Each end of a small stator needs a frame that keeps the coils off the steel and in place. The same piece goes on both ends, so we need 6,000 a year. Heights are from the stator's end face.

- Eight poles, 2.2 mm wide, at 45°. The slots between them end at an octagon 25.1 mm across flats and are lined with film that takes 0.25 mm with its play.
- Each coil is wound in place under tension, from 9.55 to 11.75 mm from the axis, 1.4 mm high. The needle passes through 0.8 mm gaps midway between poles.
- A bearing boss of up to 17.2 mm diameter stands inside.
- At one end a circuit board lies at 2.7 mm. Four 0.6 mm pins, 13.3 mm from the axis and 57° either side of two opposite poles, reach from 0.8 to 3.8 mm.
- The cap's floor is at 4.6 mm. Up to 2.7 mm its wall leaves an octagon at least 25.3 mm across flats, with bays of at least 1.5 mm radius round the pins' places, at both ends.

Windings are class B. The pins are glued in with epoxy, and soldered after fitting.

The frame must insulate, stay stiff under wire tension and survive soldering close by. Glass-filled PA6 does this, and 6,000 a year justify a mould.

Two octagonal rims, 0.8 mm thick and 2.7 high, hold each coil between them. Bridges 0.8 mm thick cover the pole ends. A coil therefore tops out at 0.8 + 1.4 = 2.2 mm, which leaves 0.5 mm under the board that rests on the rims. The bridges are 2.7 mm wide, the pole plus its lining on both sides, so the wire doesn't bear on the film's edge.

Eight 1.2 mm posts reach 2 mm into the outer corners of the slots and centre the frame. The inner rim is cut 0.8 mm wide at each slot for the needle.

Four bosses of 2.3 mm carry blind 0.65 mm holes for the pins, with gaps in the rim beside them for the leads.

Without draft the upright faces would drag in the mould, so all of them lean by 0.5°. The mould parts at the stator's end face, and the rims, bridges, posts and bosses have their full size there. The lean thins the rims by 0.02 mm a side at the top, and the posts by as much at their tips. The pins' holes open from 0.65 mm at the floor to 0.67 mm at the mouth, which the epoxy fills.

The part in CadQuery (millimetres):

```python
"""Slot insulator. An end frame: two rims keep the end turns on the bridges, which cover the poles' ends and shut the liners in."""

from math import cos, radians, tan
import cadquery as cq

FINE_LEAD = 0.15  # lead-in chamfer on the posts' ends
DRAFT = 0.5  # degrees, on all upright faces; the mould parts at z = 0
LEAN = tan(radians(DRAFT))  # sideways lean per unit of height
POLES = 8
POLE_W = 2.2
YOKE_APOTHEM = 12.55
SLOT_MOUTH = 0.8
POLE_STEP = 360 / POLES
HALF_STEP = radians(POLE_STEP / 2)
LINER_PLAY = 0.05
LINER_T = 0.2
LINER_IN = LINER_PLAY + LINER_T
INSULATOR_WALL, RIM_H, RIM_APOTHEM, RIM_R = 0.8, 2.7, 8.75, 1
POST_D, POST_L = 1.2, 2  # a post in each slot's outer corner centres the end frame
POST_RADIUS = (YOKE_APOTHEM - LINER_IN - LINER_PLAY - POST_D / 2) / cos(HALF_STEP)
COIL_FROM, COIL_TO, BRIDGE_W = RIM_APOTHEM + INSULATOR_WALL, YOKE_APOTHEM - INSULATOR_WALL, POLE_W + 2 * LINER_IN
TERMINAL_RADIUS, TERMINAL_TURN = 13.3, 57
PHASES = {"A": (180 - TERMINAL_TURN, 180 + TERMINAL_TURN),
          "B": (TERMINAL_TURN, 360 - TERMINAL_TURN)}
TERMINAL_HOLE_D = 0.65
TERMINAL_BOSS_D, TERMINAL_BOSS_H = 2.3, 2
TERMINALS = [cq.Location((0, 0, 0), (0, 0, 1), turn) * cq.Location((TERMINAL_RADIUS, 0, 0))
             for turns in PHASES.values() for turn in turns]


def octagon(apothem):
    """A sketch with one flat across each pole."""
    return cq.Sketch().regularPolygon(apothem / cos(HALF_STEP), POLES, POLE_STEP / 2)


# outer rim; its inside widens upward, so it is drawn at the top and narrows down
coil_space = (
    cq.Workplane("XY", origin=(0, 0, RIM_H))
    .placeSketch(octagon(COIL_TO + RIM_H * LEAN))
    .extrude(-RIM_H, taper=DRAFT)
)
insulator = (
    cq.Workplane("XY")
    .placeSketch(octagon(YOKE_APOTHEM).vertices().fillet(RIM_R).reset())
    .extrude(RIM_H, taper=DRAFT)
    .cut(coil_space)
)

bridges = (
    cq.Workplane("XY")
    .polarArray((COIL_FROM + COIL_TO) / 2, 0, 360, POLES)
    .rect(COIL_TO - COIL_FROM + INSULATOR_WALL, BRIDGE_W)  # they end inside the rims, whose faces lean away
    .extrude(INSULATOR_WALL, taper=DRAFT)
)
insulator = insulator.union(bridges)

# inner rim, in one piece per pole, with ways for the needle between them
inner_y, outer_y = (x * tan(HALF_STEP) - SLOT_MOUTH / 2 / cos(HALF_STEP) for x in (RIM_APOTHEM, COIL_FROM))
rim_piece = (
    cq.Workplane("XY")
    .polyline([(RIM_APOTHEM, -inner_y), (COIL_FROM, -outer_y), (COIL_FROM, outer_y), (RIM_APOTHEM, inner_y)])
    .close()
    .extrude(RIM_H, taper=DRAFT)
)
for i in range(POLES):
    insulator = insulator.union(rim_piece.rotate((0, 0, 0), (0, 0, 1), i * POLE_STEP))

for length in (INSULATOR_WALL, -POST_L):  # both ways from the parting plane
    posts = (
        cq.Workplane("XY")
        .polarArray(POST_RADIUS, POLE_STEP / 2, 360, POLES)
        .circle(POST_D / 2)
        .extrude(length, taper=DRAFT)
    )
    insulator = insulator.union(posts)
insulator = insulator.edges("<Z").chamfer(FINE_LEAD)

bosses = (
    cq.Workplane("XY")
    .pushPoints(TERMINALS)
    .circle(TERMINAL_BOSS_D / 2)
    .extrude(TERMINAL_BOSS_H, taper=DRAFT)
)

# gaps and holes widen upward
gaps = (  # gaps in the rim for the leads
    cq.Workplane("XY", origin=(0, 0, TERMINAL_BOSS_H + RIM_H))
    .pushPoints(TERMINALS)
    .rect(2 * TERMINAL_BOSS_D + 2 * RIM_H * LEAN, TERMINAL_BOSS_D + 2 * RIM_H * LEAN)
    .extrude(-RIM_H, taper=DRAFT)
)
holes = (
    cq.Workplane("XY", origin=(0, 0, INSULATOR_WALL + TERMINAL_BOSS_H))
    .pushPoints(TERMINALS)
    .circle(TERMINAL_HOLE_D / 2 + TERMINAL_BOSS_H * LEAN)
    .extrude(-TERMINAL_BOSS_H, taper=DRAFT)
)

result = insulator.union(bosses).cut(gaps).cut(holes)
```
